- One of four equal feet, set crosswise, that keep a loose-standing desktop robot arm upright.
- The arm's centre of mass swings up to 52 mm from the central axis. The tipping line between neighbouring feet should lie at least 8 mm beyond that.
- The whole base stays inside a 180 mm circle.
- Inner end: 20 mm from the central axis, in a socket 20.4 mm wide and 20 mm high that covers the foot's top out to 37 mm.
- Fixing: an M3 screw from above, 23.75 mm from the axis, into a slot nut with a 5.8 mm neck.
- A rubber pad, 10 x 18 x 0.5 mm, is glued under the outer end.
- Labs must be able to attach standard brackets for 20 mm, slot 6 profile.
- Load: up to 10 N upward at the pad.
- 800 a year, with no tooling.

The brackets settle the section: if the foot is itself 20 x 20 slot 6 profile, they fit with no further work. The slot nut uses the same slot, so the foot needs no drilling or tapping. It is 6063-T6, sawn to length, tumbled to take off the burrs and anodised.

Length is the only free size. At 60 mm the tip stands 80 mm from the axis. The line between the corners of two neighbouring pads is then (80 + 9)/√2 = 63 mm out, or 62 mm after the pads' rounded corners. That is 10 mm beyond the centre of mass, and the tips lie on a 161 mm circle.

Strength plays no part. From the socket's roof edge to the pad's middle, 10 N at 38 mm makes 380 N mm, which this section carries at under 1 MPa.

The model, in CadQuery:

```python
"""Foot, along +x from the middle of its inner end, which lies 20 mm out from the central axis; z is up."""

import math
import cadquery as cq

FOOT, FOOT_R, FOOT_BORE = 20, 1, 4.2
SLOT_W, SLOT_LIP, SLOT_BEVEL, SLOT_INSIDE, SLOT_DEPTH, FOOT_WEB = 6.2, 1.6, 0.4, 11.5, 6.1, 1.5
FOOT_L = 60


def foot_slot():
    """Corners of the profile's upper slot, from right to left."""
    top, floor, web = FOOT / 2, FOOT / 2 - SLOT_DEPTH, FOOT_WEB / math.sqrt(2)
    right = [(SLOT_W / 2 + SLOT_BEVEL, top), (SLOT_W / 2, top - SLOT_BEVEL), (SLOT_W / 2, top - SLOT_LIP),
             (SLOT_INSIDE / 2, top - SLOT_LIP), (SLOT_INSIDE / 2, SLOT_INSIDE / 2 + web), (floor - web, floor)]
    return right + [(-x, y) for x, y in reversed(right)]


foot = (
    cq.Workplane("YZ")
    .rect(FOOT, FOOT)
    .extrude(FOOT_L)
    .edges("|X")
    .fillet(FOOT_R)
    .faces(">X")
    .workplane(origin=(0, 0, 0))
    .hole(FOOT_BORE)
)

slot = cq.Workplane("YZ").polyline(foot_slot()).close().extrude(FOOT_L)
for i in range(4):
    foot = foot.cut(slot.rotate((0, 0, 0), (1, 0, 0), 90 * i))

result = foot
```
